This is the white right hand of an indoor reception robot, a fixed hand that gestures and may hold 0.2 kg. Take the centre of the forearm cover's open lower end as datum: that end is 66 mm wide fore and aft and 55 mm across. A steel foot inside the forearm has its underside 4 mm above the datum, with two M3 clearance holes midway between front and back, 9.5 mm toward the body and 2.5 mm away from it; screws come down through them. Visitors may tug the palm sideways with 50 N, about 37 mm below the foot. Fingers and thumb must read as a relaxed human hand, with no fixing in view. We need 600 a year.

A hollow ABS moulding with a 2.5 mm wall, thinner toward the fingertips, keeps weight off the end of the arm. The hand is open only at the wrist, and the core reaches from there into every finger, so there is no solid finger to sink and no seam along the palm.

The palm starts at 69 by 57 mm, slightly over the forearm's end, and tapers by 1.5 degrees. Four fingers reach 58 to 70 mm below the wrist, the longest in the middle, and the thumb sits on the body side. All of them narrow toward the tip, which gives the draft.

Two bosses rise from the palm's floor past the rim to the steel foot, and take M3 heat-set inserts. Their walls are 2.3 mm thick at the root, more than the 1.5 mm or so that a 2.5 mm floor bears without sinking, so faint marks may show under the palm, between thumb and fingers. The tug makes 50 N × 37 mm = 1.85 N m. Over the 15.5 mm from one boss's edge to the far insert, that pulls with about 120 N, which I would confirm by test.

The model, in build123d:

```python
"""Right hand. The brief's datum lies at (0, 44.5, -162) here; z points up, y away from the body and x to the rear."""

import math
from functools import cache
from build123d import *

DOWN = (0, 0, -1)
RIGHT = (1, 0, 0)
THIN_WALL = 2.5
SHELL_DRAFT, DRAFT = 1.5, 0.7  # degrees
SLOPE = math.tan(math.radians(DRAFT))
INSERT_LENGTH = {3: 5, 4: 6}
WRIST_Z, PALM, PALM_Y = -162.6, (69, 57, 32), 44.5
FINGERS = (  # x, y, reach below the wrist, width and thickness at the root; the last is the thumb
    (-22, 56, 58, 13, 19), (-7.5, 59, 67, 13, 21), (7.5, 59, 70, 13, 21), (22, 56, 65, 13, 19), (4, 26, 57, 20, 17))
HAND_SCREWS, HAND_SEAT = (35, 47), -158


def peg(x, z, y0, y1, d, draft=0):
    """A round along y, d across at y0. Toward y1 it opens (draft 1) or narrows (draft -1)."""
    at, long = Plane((x, y0, z), x_dir=(0.6, 0, 0.8), z_dir=(0, y1 - y0, 0)), abs(y1 - y0)
    return Solid.make_cone(d / 2, d / 2 + draft * SLOPE * long, long, at) if draft else Solid.make_cylinder(d / 2, long, at)


def insert_bosses(spots, y, side, size, reach=90):
    """Bosses that end at y in a seat for a heat-set insert, cored down to the wall."""
    far, seat = y + side * reach, y + side * (INSERT_LENGTH[size] + 1)
    return [peg(x, z, y, far, size + 4, 1).cut(peg(x, z, y, seat, size + 1), peg(x, z, seat, far, size + 1, -1)) for x, z in spots]


@cache
def hand_body(wall):
    wide, thick, long = PALM
    with BuildPart() as hand:
        with BuildSketch(Plane((0, PALM_Y, WRIST_Z + wall), x_dir=RIGHT, z_dir=DOWN)):
            RectangleRounded(wide - 2 * wall, thick - 2 * wall, 22 - wall)
        extrude(amount=long, taper=SHELL_DRAFT)
        fillet(hand.faces().sort_by(Axis.Z)[0].edges(), 11 - wall)
        for x, y, reach, across, through in FINGERS:
            knuckle, tip = WRIST_Z - 16, WRIST_Z - reach + wall
            rows = ((knuckle, 1), ((knuckle + tip) / 2, 0.88), (tip + 8, 0.68), (tip + 2.5, 0.5), (tip, 0.3))
            add(Solid.make_loft([Wire([Edge.make_ellipse(f * (across / 2 - wall), f * (through / 2 - wall), Plane((x, y, z)))]) for z, f in rows]))
    return hand.part


@cache
def make_left_hand():
    with BuildPart() as hand:
        add(hand_body(0))
        add(hand_body(THIN_WALL), mode=Mode.SUBTRACT)
        reach = HAND_SEAT - WRIST_Z + PALM[2] - THIN_WALL
        add([boss.rotate(Axis.X, -90) for boss in insert_bosses([(0, y) for y in HAND_SCREWS], -HAND_SEAT, 1, 3, reach)])
    return hand.part


@cache
def make_right_hand():
    with BuildPart() as hand:
        add(make_left_hand())
        mirror(about=Plane.YZ, mode=Mode.REPLACE)
    return hand.part


result = make_right_hand()
```
